Inside a contactor, a magnet's armature pulls a plastic slide, and one small part joins the two.
- The armature is a flat steel plate. A 6.4 mm spigot stands in its middle and is riveted over the part, with a head 8.4 mm across and 1 mm high.
- The slide has a T-slot, open at both ends, that is pushed on sideways after riveting. Measured from the armature face, its ledges are 1.3 mm thick and begin 8 mm either side of the spigot's axis. Behind them is a space 1 mm high that reaches 10.7 mm from the axis.
- Springs push the slide away from the armature with up to 14 N.
- The joint works for half a million strokes and must not rattle.
- 1,000,000 a year.

The slide goes on after riveting, so the joint has to be a sideways fit, and only a springy part keeps such a fit quiet. I stamp it from 0.3 mm stainless spring steel 301 in a progressive die.

It is 21 mm long and 10 mm wide, with a 6.5 mm hole for the spigot. The middle lies flat under the rivet head. Each end is cranked up 1.2 mm into a wing that grips a ledge of the slide, and ends 0.2 mm short of the slot's side.

A crank of 1.3 mm, as high as the ledges are thick, would not grip them, and a ledge moulded 0.05 mm thin would have that much play to rattle in. At 1.2 mm, each wing is bent back by 0.1 mm. From the edge of the rivet head to the ledge is 8 − 4.2 = 3.8 mm, so the wing grips its ledge with about 3 × 190,000 × 0.0225 × 0.1 / 3.8³ ≈ 23 N, well over the 7 N that pulls them apart. A ledge 0.05 mm thin is still gripped with half of that, about 12 N. The ledges therefore stay on the armature, and none of the stroke is lost. The bending stress is 23 × 3.8 / (10 × 0.3² / 6) ≈ 580 MPa, which spring-hard strip bears.

A ledge thicker than the crank is high needs a way in. The outer 1 mm of each wing therefore turns up 0.3 mm, which puts its edge 1.2 + 0.3 − 1.3 = 0.2 mm above the ledge as the slide comes on. A slit 0.5 mm wide parts the turned-up edge from the crank, so that it can be bent. Both edges of a wing are alike, so the leaf can be riveted on either way round.

CAD program (OpenSCAD, mm):

```openscad
// Coupling leaf.

$fn = 96;
eps = 0.01;

RIVET_HOLE = 6.5;
LEAF_T = 0.3;
LEAF_LIFT = 1.2;  // 0.1 less than the slide's ledges, so that the wings grip them

LEAF_RADIUS = 1.2;  // inside of the bends
LEAF_WIDTH = 10;
LEAF_PATH = [[-10.5, LEAF_LIFT], [-7, LEAF_LIFT], [-4.8, 0],
             [4.8, 0], [7, LEAF_LIFT], [10.5, LEAF_LIFT]];

// Across each wing, whose edges turn up to let the slide's ledge in
EDGE_LIFT = 0.3;
WING_PATH = [[-5, LEAF_LIFT + EDGE_LIFT], [-4, LEAF_LIFT],
             [4, LEAF_LIFT], [5, LEAF_LIFT + EDGE_LIFT]];
WING_Y = [7.7, 10.5];  // where the turned-up edges start and end
SLIT = [3.75, 7.2];    // inner corner of the slits that part them from the crank

function unit(v) = v / norm(v);
function left(a) = [-sin(a), cos(a)];
function heading(a, b) = atan2(b[1] - a[1], b[0] - a[0]);

// Arc around corner b, at distance d to the left of a centre line of radius r
function bend(a, b, c, r, d) =
    let (
        u = unit(b - a),
        v = unit(c - b),
        start = heading(a, b),
        turn = atan2(cross(u, v), u * v),
        s = sign(turn),
        centre = b - u * r * tan(abs(turn) / 2) + s * r * left(start),
        steps = ceil($fn * abs(turn) / 360)
    )
    [for (i = [0:steps]) centre + (d - s * r) * left(start + turn * i / steps)];

// One face of the sheet, from end to end of the path
function face(path, r, d) =
    let (n = len(path))
    concat(
        [path[0] + d * left(heading(path[0], path[1]))],
        [for (i = [1:n - 2]) each bend(path[i - 1], path[i], path[i + 1], r, d)],
        [path[n - 1] + d * left(heading(path[n - 2], path[n - 1]))]
    );

function reverse(list) = [for (i = [len(list) - 1:-1:0]) list[i]];

// Sheet bent along a path, with the underside of its flat on z = 0
module strip(t, radius, path, width = 20) {
    translate([0, 0, t / 2])
        rotate([90, 0, 90])
            linear_extrude(height = width, center = true)
                polygon(concat(
                    face(path, radius + t / 2, -t / 2),
                    reverse(face(path, radius + t / 2, t / 2))
                ));
}

// Wings with their turned-up edges
for (s = [-1, 1])
    translate([0, s * (WING_Y[0] + WING_Y[1]) / 2, 0])
        rotate([0, 0, 90])
            strip(LEAF_T, LEAF_RADIUS, WING_PATH, WING_Y[1] - WING_Y[0]);

difference() {
    strip(LEAF_T, LEAF_RADIUS, LEAF_PATH, LEAF_WIDTH);
    translate([0, 0, -eps])
        cylinder(h = LEAF_T + 2 * eps, d = RIVET_HOLE);
    // The flat corners make way for the slits and the turned-up edges
    for (x = [-1, 1], y = [-1, 1])
        translate([x * (SLIT[0] + 5), y * (SLIT[1] + 5), 0])
            cube(10, center = true);
}
```
